Please close the gap between a control cabinet and the space next to it, where a drive runs in oil. The aim is to keep dust, oil mist and fingers away from the wiring. No line passes here.

The gap lies between two frame tubes that are 510 mm apart. Heights from the floor: a removable wall ends at 743, and the underside of a thick steel plate is at 883. A frame tube crosses behind the gap, with a flat face from 821 to 871 high. Only 3.5 mm in front of that face stands a sheet-metal hood, which must not be touched.

There is no load except handling. The gap can't be reached once the machine is built, so nothing here may need service. 10 a year.

With no load, no lines and no later access, this can be a blind plate fixed for good. It is a laser-cut rectangle of DC01, 508 x 138 mm with R2 corners, welded to the face of the crossing tube and painted with the frame.

The outline leaves 1 mm on every side. That takes up the scatter of a welded frame, and lets the removable wall below and the steel plate above be fitted without rubbing.

Left open, these joints would stop fingers but not dust or oil mist. So three seals close them, fitted after painting and before the steel plate is laid on. The model still lacks them, so they must be added to the parts list. Oil-resistant sealant fills the joints at the two sides, wiped flush so that it stays clear of the hood. A lip strip of soft nitrile rubber, 15 mm wide, is glued behind the lower edge, and laps the removable wall by 7 without being glued to it. Its lip leans 3 mm forward, so that the wall, which is fitted from the front, bends it back and keeps it pressed. A closed-cell strip of nitrile foam, 15 mm thick and 50 wide like the tube, lies along the top of the crossing tube, where the steel plate presses it to 12. Its ends butt against the pads that carry the steel plate. Nitrile withstands the oil.

The hood sets the thickness. At 2 mm the plate leaves 1.5 mm of the 3.5 in front. A 3 mm plate would leave only 0.5, less than a welded frame may be out of true. The lower edge hangs 77 mm below the tube, which 2 mm sheet holds without a bend.

CAD program (FreeCAD, mm):

```python
"""Bulkhead, drawn flat. Y is the height above the frame's underside, which is 110 above the floor; Z points to the crossing tube."""

import FreeCAD as App
import Part
from FreeCAD import Vector

TUBE = 50
CORNER = 305
FRAME_BOTTOM = 110
FRAME_TOP = 795
CABINET_TOP = 871
PAD_T = 12
LEG = FRAME_TOP - FRAME_BOTTOM
SIDE_RAIL = 2 * (CORNER - TUBE)
WALL_T = 2
RAIL_GAP = (TUBE + 2, LEG - TUBE - 2)

PANEL_H = CABINET_TOP + PAD_T - FRAME_BOTTOM - 1

# 1 clear on every side, sealed after painting
width = SIDE_RAIL - 2
bottom = RAIL_GAP[1] + 1
panel = Part.makeBox(width, PANEL_H - bottom, WALL_T, Vector(-width / 2, bottom, 0))
corners = [e for e in panel.Edges if e.BoundBox.ZLength > WALL_T / 2]

result = panel.makeFillet(2, corners)
Part.show(result)
```
